An acid valve needs a housing, 5,000 a year, in which 0.41 to 0.55 MPa of air lifts a piston 65.8 mm across on an 18.8 mm rod. From the face that stands on the valve body, the shut piston's underside is at 20.5 mm and rises 6 mm, its ring sits at 26 mm and the rod's ring at 8.5 mm, a cover plugs the top at 61 mm, and below, a PTFE rim 57.4 mm across must be pressed at −2.5 mm and its web, from 26.6 to 46 mm diameter, backed when raised. Four M6 screws on a 55 mm square clamp it with 2,320 N; a 1/8 NPT pilot fitting enters one side, a 1/4-28 UNF leak sensor for the web's dry side the other; the body's front and back, 51.2 mm wide, need covering to a foot at −54.5 mm, in acid fumes.

I mould it in PVDF for the fumes, then cut both bores, 66 and 19 mm, in one chucking so that piston and rod run true. The rod's guide stops at 17.5 mm, 3 mm under the shut piston, so in use the seat takes the load, not the guide.

The wall is about 2 mm between bore and corner pockets: 0.55 × 33 / 2 = 9 MPa, low for PVDF. The pockets leave a solid column round each screw. Below, a ring 2.5 mm long clamps the rim, with a groove for a backing O-ring, and a shallow dome supports the raised web.

The pilot port ends in a boss under the piston's travel and feeds the chamber through a 2.5 mm hole. A separate weep hole joins the web's dry side to the leak port. Aprons 51 mm wide and 2 mm thick hang 54 mm down and end 0.5 mm above the foot, so they carry no clamp load.

The part in CadQuery (millimetres):

```python
"""Cylinder."""

from math import radians, tan
import cadquery as cq

DRAFT, CORE_DRAFT = 0.5, 0.7
WALL, DECK, RIB, SKIN = 3.3, 4, 2.5, 2
WIDTH, CORNER_R = 72, 8
FOOT_H, PORT_Z, CYLINDER_Z = 13, 37, 67.5
CYLINDER_H = 61
PAD_W, PAD_X = 18, 38.5
APRON_W = 51
TIE_PITCH = 55
TIE_HOLE_R = 3.4
CAGE_GAP = 0.5  # the aprons end clear of the foot, so the whole tie load clamps the body
RIM_R = 28.7
SEAT_H, LEDGE_H = 17, 25
WEB_R = 23
WEB_ROOT = 0.7
WEB_FILLET = 0.4
RIM_H = 3
RIM_TOP = LEDGE_H - SEAT_H + RIM_H
BORE_R, ROD_R, GUIDE_WALL, PLAY = 33, 9.5, 2.6, 0.1
DOME_Z, DOME_R, DOME_SAG, GUIDE_TOP = 3.2, 15.5, 1.6, 17.5  # the guide ends 3 under the shut piston, so the seat takes the load
LEAD_L, LEAD_R, BORE_STEP = 1.5, 0.5, 0.55
APRON_L, APRON_RIB, COLUMN_W = CYLINDER_Z - FOOT_H - CAGE_GAP, 4, 11
NPT_D = 10.1
NPT_DRILL = 8.85
NPT_DEPTH = 9.5
NPT_FLOOR = 13
LEAK_D = 6.35
LEAK_DRILL = 5.5
LEAK_DEPTH = 8
LEAK_FLOOR = 13.5
PILOT_Z, LEAK_Z, PASSAGE_D, WEEP_X = 7.5, 5, 2.5, 21.5
PAD_PIN_R, PAD_PINS = 1, ((11, 2.1, 14), (12, 12.7, 4.7))  # pairs of cored holes round the pilot port: pitch, height, depth
RIM_RING = (51, 1.5)
STATIC_SQUEEZE = 0.36
GROOVE_CORDS = 1.35
SEAT_Z = PORT_Z + SEAT_H
CLAMP_L = CYLINDER_Z - SEAT_Z - RIM_TOP
TIES = [(x, y) for x in (-TIE_PITCH / 2, TIE_PITCH / 2) for y in (-TIE_PITCH / 2, TIE_PITCH / 2)]


def lean(height):
    """How far a core's wall leans over a height."""
    return height * tan(radians(CORE_DRAFT))


def profile(*points, plane="XZ"):
    """A closed section; a third number rounds that corner."""
    corners = [point[:2] for point in points]
    shape = cq.Sketch().polygon([*corners, corners[0]])
    for u, v, radius in (point for point in points if len(point) == 3):
        shape = shape.vertices(cq.selectors.NearestToPointSelector((u, v, 0))).fillet(radius).reset()
    return cq.Workplane(plane).placeSketch(shape)


def blind_port(d, drill, depth, floor):
    """A tapped port along Z"""
    return profile(
        (0, 0), (d / 2, 0), (d / 2, depth), (drill / 2, depth), (drill / 2, floor), (0, floor + 0.3 * drill)
    ).revolve(360, (0, 0, 0), (0, 1, 0))


def corner_cores(inner_r, column_w, depth, corner):
    """Eight pockets between the bore and the square wall, which leave a solid column round each tie screw"""
    length, width = WIDTH / 2 - SKIN, (TIE_PITCH - column_w) / 2
    pocket = (
        cq.Sketch()
        .push([(length / 2, width / 2)])
        .rect(length, width)
        .reset()
        .circle(inner_r, mode="s")
        .reset()
        .vertices()
        .fillet(corner)
        .reset()
    )
    cores = (
        cq.Workplane("XY")
        .placeSketch(pocket)
        .extrude(depth, taper=CORE_DRAFT)
        .mirror("XZ", union=True)
        .mirror("YZ", union=True)
    )
    return cores.union(cores.rotate((0, 0, 0), (0, 0, 1), 90))


def column_plan():
    """The square column with the pad for its pilot port."""
    half, pad = WIDTH / 2, PAD_W / 2
    return profile(
        (half, -half, CORNER_R), (half, half, CORNER_R), (-half, half, CORNER_R),
        (-half, pad), (-PAD_X, pad, 1.5), (-PAD_X, -pad, 1.5), (-half, -pad),
        (-half, -half, CORNER_R),
        plane="XY",
    )


def port_boss(inner_x, z, d):
    """A round-topped boss on the air chamber's floor, on the +X side"""
    r = d / 2 + RIB
    outer_x = BORE_R + 1
    return (
        cq.Workplane("XY")
        .center((inner_x + outer_x) / 2, 0)
        .rect(outer_x - inner_x, 2 * r)
        .extrude(z + r, taper=CORE_DRAFT)
        .faces(">Z")
        .edges("|X")
        .fillet(r - 0.5)
    )


def undrilled_cylinder():
    guide, step, root = ROD_R + GUIDE_WALL, BORE_R - BORE_STEP, (WEB_R + WEB_ROOT + 0.3, -CLAMP_L)
    cylinder = column_plan().extrude(CYLINDER_H, taper=DRAFT)

    # The pad is hollowed above its port
    hollow_h = CYLINDER_H - SKIN - 2 * PILOT_Z
    hollow = (
        cq.Workplane("YZ", origin=(-PAD_X, 0, CYLINDER_H - SKIN - hollow_h / 2))
        .placeSketch(cq.Sketch().rect(PAD_W - 2 * SKIN, hollow_h).vertices().fillet(1).reset())
        .extrude(PAD_X - BORE_R - GUIDE_WALL, taper=2)
    )
    cylinder = cylinder.cut(hollow)

    # Corner pockets and tie holes are cored from both ends
    depth = (CYLINDER_H - WALL) / 2
    cores = corner_cores(BORE_R + SKIN, COLUMN_W, depth, 1.2)
    cylinder = cylinder.cut(cores)
    cylinder = cylinder.cut(cores.rotate((0, 0, 0), (1, 0, 0), 180).translate((0, 0, CYLINDER_H)))
    mouth = TIE_HOLE_R + lean(depth)
    tie_hole = profile(
        (0, 0), (mouth, 0), (TIE_HOLE_R, CYLINDER_H / 2), (mouth, CYLINDER_H), (0, CYLINDER_H)
    ).revolve(360, (0, 0, 0), (0, 1, 0))
    for x, y in TIES:
        cylinder = cylinder.cut(tie_hole.translate((x, y, 0)))

    # Aprons over the front and back of the body
    aprons = (
        cq.Workplane("XY")
        .workplane(invert=True)
        .rarray(1, WIDTH - SKIN, 1, 2)
        .rect(APRON_W, SKIN)
        .extrude(APRON_L, taper=DRAFT)
    )
    ribs = (
        cq.Workplane("XY")
        .workplane(invert=True)
        .rarray(1, WIDTH - APRON_RIB - 1, 1, 2)
        .rect(RIB, APRON_RIB)
        .extrude(APRON_L, taper=DRAFT)
    )
    cylinder = cylinder.union(aprons).union(ribs)

    # Bore, arched floor and rod guide; the port bosses stay under the piston's lowest place
    bore = profile(
        (0, GUIDE_TOP), (guide, GUIDE_TOP), (guide + 0.2, DOME_Z + DECK, 1.5), (DOME_R + SKIN, DOME_Z + DECK, 5),
        (WEB_R + SKIN, WALL, 3), (step - lean(GUIDE_TOP), WALL, 1), (step, GUIDE_TOP), (BORE_R, GUIDE_TOP, 0.4),
        (BORE_R, CYLINDER_H - LEAD_L), (BORE_R + LEAD_R, CYLINDER_H), (0, CYLINDER_H),
    ).revolve(360, (0, 0, 0), (0, 1, 0))
    cylinder = (
        cylinder.cut(bore)
        .union(port_boss(PAD_X - NPT_FLOOR - WALL, PILOT_Z, NPT_D).rotate((0, 0, 0), (0, 0, 1), 180))
        .union(port_boss(WEEP_X - WALL, LEAK_Z, LEAK_D))
    )
    for pitch, z, reach in PAD_PINS:
        pins = (
            cq.Workplane("YZ", origin=(-PAD_X, 0, z))
            .rarray(pitch, 1, 2, 1)
            .circle(PAD_PIN_R)
            .extrude(reach, taper=1)
        )
        cylinder = cylinder.cut(pins)

    # The ring that clamps the rim, with a groove for the O-ring that backs it
    groove, half = sum(RIM_RING) / 2, GROOVE_CORDS * RIM_RING[1] / 2
    floor = RIM_RING[1] - STATIC_SQUEEZE - CLAMP_L
    ring = profile(
        (0, 0), (0, -CLAMP_L), (groove - half, -CLAMP_L), (groove - half, floor), (groove + half, floor),
        (groove + half, -CLAMP_L), (RIM_R - 2 * PLAY, -CLAMP_L), (RIM_R - PLAY, 0),
    ).revolve(360, (0, 0, 0), (0, 1, 0))
    cylinder = cylinder.union(ring)

    # The dome that backs the open web, and the weep hole from its dry side
    outline = (
        cq.Workplane("XY")
        .moveTo(DOME_R, DOME_Z)
        .sagittaArc(root, DOME_SAG)
        .lineTo(groove, -CLAMP_L)
        .lineTo(0, -CLAMP_L - 1)
        .lineTo(0, GUIDE_TOP)
        .lineTo(ROD_R + LEAD_R, GUIDE_TOP)
        .lineTo(ROD_R, GUIDE_TOP - LEAD_L)
        .lineTo(ROD_R, DOME_Z + LEAD_R)
        .lineTo(ROD_R + LEAD_R, DOME_Z)
        .close()
        .val()
    )
    dome = (
        cq.Sketch()
        .face(outline)
        .vertices(cq.selectors.NearestToPointSelector((*root, 0)))
        .fillet(WEB_FILLET)
        .reset()
    )
    cylinder = cylinder.cut(cq.Workplane("XZ").placeSketch(dome).revolve(360, (0, 0, 0), (0, 1, 0)))
    weep = cq.Solid.makeCone(
        PASSAGE_D / 2 + 0.4,
        PASSAGE_D / 2 + 0.2,
        CLAMP_L + LEAK_Z + SKIN,
        cq.Vector(WEEP_X, 0, -CLAMP_L),
        cq.Vector(0, 0, 1),
    )
    return cylinder.cut(cq.Workplane(obj=weep))


# Pilot port for a 1/8 NPT fitting, and 1/4-28 UNF leak port for a drain or sensor
pilot_port = (
    blind_port(NPT_D, NPT_DRILL, NPT_DEPTH, NPT_FLOOR)
    .rotate((0, 0, 0), (0, 1, 0), 90)
    .translate((-PAD_X, 0, PILOT_Z))
)
passage = cq.Workplane("YZ", origin=(-PAD_X, 0, PILOT_Z)).circle(PASSAGE_D / 2).extrude(PAD_X - WEEP_X)
leak_port = (
    blind_port(LEAK_D, LEAK_DRILL, LEAK_DEPTH, LEAK_FLOOR)
    .rotate((0, 0, 0), (0, 1, 0), -90)
    .translate((WIDTH / 2, 0, LEAK_Z))
)

result = undrilled_cylinder().cut(pilot_port).cut(passage).cut(leak_port)
```
